A plastic junction box on the side of a robot's column needs its lid. The lid also carries the terminals, so that they come out with it for wiring.

Datum is the box's lower front corner; the first number runs back, the second up, in mm. The rim's corners are (0, 0), (148, −9), (190, 56), (166, 143), (53, 143) and (0, 110). At each corner is a boss, 10.7 mm across at the rim, for a 4.2 mm tapping screw. The terminal block weighs 0.6 kg, reaches 190 mm into the box, and has M4 threads at (93, 30) and (93, 102). A protective earth stud, M8, sits at (154, 88) and must connect electrically to the lid if the lid conducts.

The robot accelerates hard, and the hall is dusty with some splashes. Outside there is free room. We need 300 a year.

I choose steel, because the terminals hang from this lid and their screws should not creep loose as they could in plastic. Steel must then be earthed, which the stud does.

It is a flat 2 mm sheet of DC01, laser-cut and tumbled, with no bends. The outline follows the box's rim, so the joint can be sealed with liquid gasket all round. At each corner a 10 mm disc is added to the outline. It covers the boss to within 0.4 mm of its edge and keeps metal round the screw hole, which would otherwise break out of the corner.

Eight holes of 4.5 mm serve the six tapping screws and the two terminal screws. One 9 mm hole takes the earth stud.

The lid is powder coated, with a spot masked under the earth lug. Without that bare spot the coating would insulate the lid from its earth.

CAD program (OpenSCAD, mm):

```openscad
/*
Harness lid, in the robot's axes: y runs back and z up.

The brief's datum, the box's lower front corner, lies at (-537, 292, 612).
The lid's inner face is at x = -537, and its outside looks toward -x.
*/

$fn = 96;

CLEAR_M4 = 4.5;
CLEAR_M8 = 9;
HARNESS_BOX = [[292, 612], [440, 603], [482, 668], [458, 755], [345, 755], [292, 722]];
HARNESS_X = -292;
HARNESS_DEPTH = 245;
LID_SHEET = 2;
EAR_D = 10;

// Places on the lid, as [y, z]
HARNESS_RAIL = [385, 678];
TERMINAL_SCREWS = [-36, 36];
LID_EARTH = [446, 700];  // left bare of powder

module lid_outline() {
    polygon(HARNESS_BOX);
    for (corner = HARNESS_BOX)
        translate(corner) circle(d = EAR_D);
}

module lid_holes() {
    for (corner = HARNESS_BOX)
        translate(corner) circle(d = CLEAR_M4);
    for (z = TERMINAL_SCREWS)
        translate(HARNESS_RAIL + [0, z]) circle(d = CLEAR_M4);
    translate(LID_EARTH) circle(d = CLEAR_M8);
}

module lid() {
    translate([HARNESS_X - HARNESS_DEPTH - LID_SHEET, 0, 0])
        rotate([90, 0, 90])
            linear_extrude(height = LID_SHEET)
                difference() {
                    lid_outline();
                    lid_holes();
                }
}

lid();
```
